The tether of a small underwater vehicle pulls on its frame through this part, at the stern and on the centre line. Dimensions are in mm aft of the bow and up from the floor.

1. It joins two aluminium cross tubes of 16 mm, with centres at (485, 8) and (525, 221).
2. A shackle with a 6 mm pin hangs at (547, 140). Its jaw is 12 mm wide, and an insulating bush of 8 mm outside diameter with a 1 mm flange goes in from each side.
3. The pull is 440 N aft.
4. Two propeller nozzles stand beside it and end at 522 aft. Over their last 20 mm the gap between them, at height 140, is 16 mm.
5. A cable clip with an M4 screw sits on its rear edge at about height 88.
6. It works in sea water. 150 a year.

The jaw settles the thickness. Two bush flanges take 2 of its 12 mm, so 8 mm plate leaves 2 mm of play and the shackle swings freely. The same 8 mm leaves about 4 mm to each nozzle.

I laser-cut the outline from 5052-H32, which welds well and stands sea water. The eye is then drilled and reamed, and the clip's M4 thread goes into the edge. Round notches at both ends seat on the tubes.

The post is a beam over 213 mm of height, so it is widest, 20 mm, at a knee near the load and narrows to 14 mm at the ends. The lower tube carries 440 × 81 / 213 = 167 N. The weakest section is at the clip's thread: 167 N × 80 mm = 13.4 N m gives about 57 MPa, under a third of yield.

The eye sits in a rounded lug 22 mm wide, with 7 mm of metal round the hole.

The part in CadQuery (millimetres):

```python
"""Tow post. x runs aft and y up. It passes between the surge nozzles, and the tether's clip is screwed to its back."""

import cadquery as cq

LENGTH = 533
PIPE_D = 16
LOW_Z = PIPE_D / 2
STERN_Y = LENGTH - PIPE_D / 2
CROSS_LOW_Y = 485
CROSS_STERN_Z = 221
TOW_T, TOW_END, TOW_W, TOW_KNEE, TOW_CLIP_Z = 8, 14, 20, 125, 88  # the tow post, welded between the stern tubes
TOW_Y, TOW_LUG, TOW_HOLE = 547, 22, 8  # its eye lies on the line of the surge thrust, 25 behind the nozzles
SURGE_Z = 140
PITCH = {2: 0.4, 2.5: 0.45, 3: 0.5, 4: 0.7, 5: 0.8, 6: 1, 8: 1.25, 10: 1.5}
Z = cq.Vector(0, 0, 1)


def tapped(plane, d, depth, spare=3):
    """A blind thread, with its core hole some pitches deeper."""
    core = cq.Workplane(plane).circle(round(d - PITCH[d], 2) / 2).extrude(-(depth + spare * PITCH[d]))
    return cq.Workplane(plane).circle(d / 2).extrude(-depth).union(core)


TOW_FOOT = cq.Vector(CROSS_LOW_Y + TOW_END / 2, LOW_Z - 2, 0)
TOW_BACK = cq.Vector(STERN_Y + TOW_W / 2, TOW_KNEE, 0)
TOW_RISE = (TOW_BACK - TOW_FOOT).normalized()
TOW_CLIP = cq.Plane(
    origin=TOW_FOOT + TOW_RISE * ((TOW_CLIP_Z - TOW_FOOT.y) / TOW_RISE.y) + Z * (TOW_T / 2),
    xDir=(0, 0, -1),
    normal=TOW_RISE.cross(Z),
)

lug = (
    cq.Workplane("XY")
    .center((STERN_Y + TOW_Y) / 2 + 2, SURGE_Z)
    .slot2D(TOW_Y - STERN_Y - 4 + TOW_LUG, TOW_LUG)
    .extrude(TOW_T)
)

post = (
    cq.Workplane("XY")
    .polyline([
        (TOW_FOOT.x, TOW_FOOT.y), (TOW_BACK.x, TOW_BACK.y),
        (STERN_Y + TOW_END / 2, CROSS_STERN_Z), (STERN_Y - TOW_END / 2, CROSS_STERN_Z),
        (STERN_Y - TOW_W / 2, TOW_KNEE), (CROSS_LOW_Y - TOW_END / 2, LOW_Z + 2)])
    .close()
    .extrude(TOW_T)
    .union(lug)
    .edges("|Z")
    .filter(lambda e: abs(abs(e.Center().y - SURGE_Z) - TOW_LUG / 2) < 0.01 and e.Center().x < TOW_BACK.x)
    .fillet(3)
)
post = (
    post
    .cut(
        cq.Workplane("XY")
        .pushPoints([(STERN_Y, CROSS_STERN_Z), (CROSS_LOW_Y, LOW_Z)])
        .circle(PIPE_D / 2)
        .extrude(TOW_T)
    )
    .cut(cq.Workplane("XY").center(TOW_Y, SURGE_Z).circle(TOW_HOLE / 2).extrude(TOW_T))
    .cut(tapped(TOW_CLIP, 4, 10))
)

result = post
```
